When a pilot pulls a battery plug, its socket must stay in the holder. Design the piece that keeps it down.

Datum: centre of the socket, on the holder's top face. The socket's body is 17 × 32 mm and ends flush with that face. From it a nose of 13 × 28 mm with 3 mm corner radii stands up 4 mm, and the plug needs that nose free. The holder's top is 22.6 mm wide and 50 mm long, with pilots for 2.9 mm tapping screws at (0, ±21.5).

The load is a hand's pull, straight up, at every pack change. Spray drift and washing reach the piece. 6,000 a year are needed.

The job is flat: bear on the socket's shoulder and leave its nose free. A plate of 1.5 mm aluminium 5052-H32 does it. Laser cutting needs no tool, and anodising protects the plate from spray.

The window is 13.6 × 28.6 mm, which leaves 0.3 mm round the nose and covers 1.7 mm of the shoulder on every side. The nose still stands 2.5 mm above the plate for the plug.

The outline is 22 × 52 mm with 5 mm corners, close to the holder's top. That leaves side strips 4.2 mm wide and 5.6 mm of metal between the window and each 3.2 mm screw hole. The strips are the part that bends when the plug is pulled, so a pull test has to confirm the thickness.

The part in FreeCAD (millimetres):

```python
"""Socket retainer."""

import FreeCAD as App
import Part
from FreeCAD import Vector

TAPPING_CLEAR = 3.2
SOCKET_SIZE = (17, 32)
SOCKET_NOSE = (13, 28)
RETAINER_SCREW = 21.5
RETAINER_T = 1.5
RETAINER_OUTLINE, RETAINER_WINDOW = (SOCKET_SIZE[0] + 5, 2 * RETAINER_SCREW + 9, 5), (SOCKET_NOSE[0] + 0.6, SOCKET_NOSE[1] + 0.6, 3)


def rounded_block(width, length, radius):
    """Block centred on the origin in XY, with rounded upright edges."""
    block = Part.makeBox(width, length, RETAINER_T, Vector(-width / 2, -length / 2, 0))
    upright = [e for e in block.Edges if e.BoundBox.ZLength > RETAINER_T / 2]
    return block.makeFillet(radius, upright)


plate = rounded_block(*RETAINER_OUTLINE)
plate = plate.cut(rounded_block(*RETAINER_WINDOW))
for y in (-RETAINER_SCREW, RETAINER_SCREW):
    plate = plate.cut(Part.makeCylinder(TAPPING_CLEAR / 2, RETAINER_T, Vector(0, y, 0)))

result = plate
Part.show(result)
```
